- Keeps a slew pinion from dropping off the end of a vertical motor shaft.
- The shaft is 25 mm across, with an M8 thread in its lower end.
- The pinion's bore opens downward into a recess 35 mm across and 36 mm deep. The recess floor is level with the shaft's end.
- An M8 socket screw, head 8 mm high, and a 2.5 mm pair of lock washers, 13.5 mm across, go underneath and must stay inside the recess.
- Load: the screw's clamping force and under 2 kg of pinion and bearing; spur teeth give no end thrust.
- Greasy, sometimes damp. 300 a year.

The washer has to cover the joint between shaft and pinion. At 33 mm across it reaches 4 mm past the shaft all round, which holds the pinion's floor, and it still drops into the 35 mm recess with 1 mm to spare at each side.

I use 4.76 mm plate. The overhang is shorter than the plate is thick, so the rim hardly bends. The screw's force goes straight through into the shaft's end. A 9 mm hole clears the M8 screw and leaves a full ring of steel under the lock washers. The whole stack is about 15 mm high, well inside the recess.

It is a flat disc with one hole, so it is laser cut from S355. It is tumbled to take off the burrs and zinc plated against damp.

The part in CadQuery (millimetres):

```python
"""End washer."""

import cadquery as cq

END_WASHER_D, END_WASHER_T = 33, 4.76
outside = END_WASHER_D
inside = 9
length = END_WASHER_T

result = (
    cq.Workplane("XY")
    .circle(outside / 2)
    .circle(inside / 2)
    .extrude(length)
)
```
